- Lies between a foot of a hot vacuum chamber and the painted steel floor of its cabinet. It keeps heat out of the floor, and the foot slides on it as the chamber grows.
- Datum: the foot's centre when cold.
- Above: a flat stainless foot, 75 x 70 mm, pressing with 550 N. It moves up to 2 mm.
- Below: the cabinet floor, at about 40 °C, with a 24 mm hole on the datum. The pad must not shift on it.
- A 14 mm sleeve hangs from the foot through pad and floor. It travels with the foot, and may start 3 mm off centre.
- Heat comes down the leg above the foot, from a chamber floor at 250 °C.
- Four per oven, so 1,200 a year.

Heat and sliding decide the material; the load is tiny, 550 N on 4,800 mm², or 0.11 MPa. I use G10 glass laminate, 6 mm thick, routed from sheet.

**Heat.** At about 0.3 W/mK the pad passes 0.3 x 0.0048 / 0.006 = 0.24 W/K. A steel pad of this size would pass over a hundred times as much. The laminate itself stands about 130 °C for long, so the foot's temperature is to be measured on the first oven.

**Shape.** It has the foot's own 75 x 70 mm outline, so the foot bears on nearly its whole face. The hole is 14 + 2 x (2 + 3) = 24 mm, the same as the floor's, and the sleeve never touches it.

It is bonded to the floor with silicone, hole on hole. Only the upper face is left to slide.

CAD program (CadQuery, mm):

```python
"""Foot pad. The foot slides on it. It keeps the chamber's heat from the base, to which it is bonded hole on hole"""

import cadquery as cq

RIB_W = 60
RIB_H = 65
FOOT_W = RIB_H + 10
FOOT_L = RIB_W + 10
FOOT_PAD_T = 6
SLEEVE_D = 14
FOOT_ROOM = 5
FOOT_HOLE = SLEEVE_D + 2 * FOOT_ROOM

thick = FOOT_PAD_T
hole = FOOT_HOLE

result = (
    cq.Workplane("XY")
    .box(FOOT_W, FOOT_L, thick, centered=(True, True, False))
    .edges("|Z")
    .fillet(4)
    .faces(">Z")
    .workplane(origin=(0, 0, thick))
    .hole(hole)
)
```
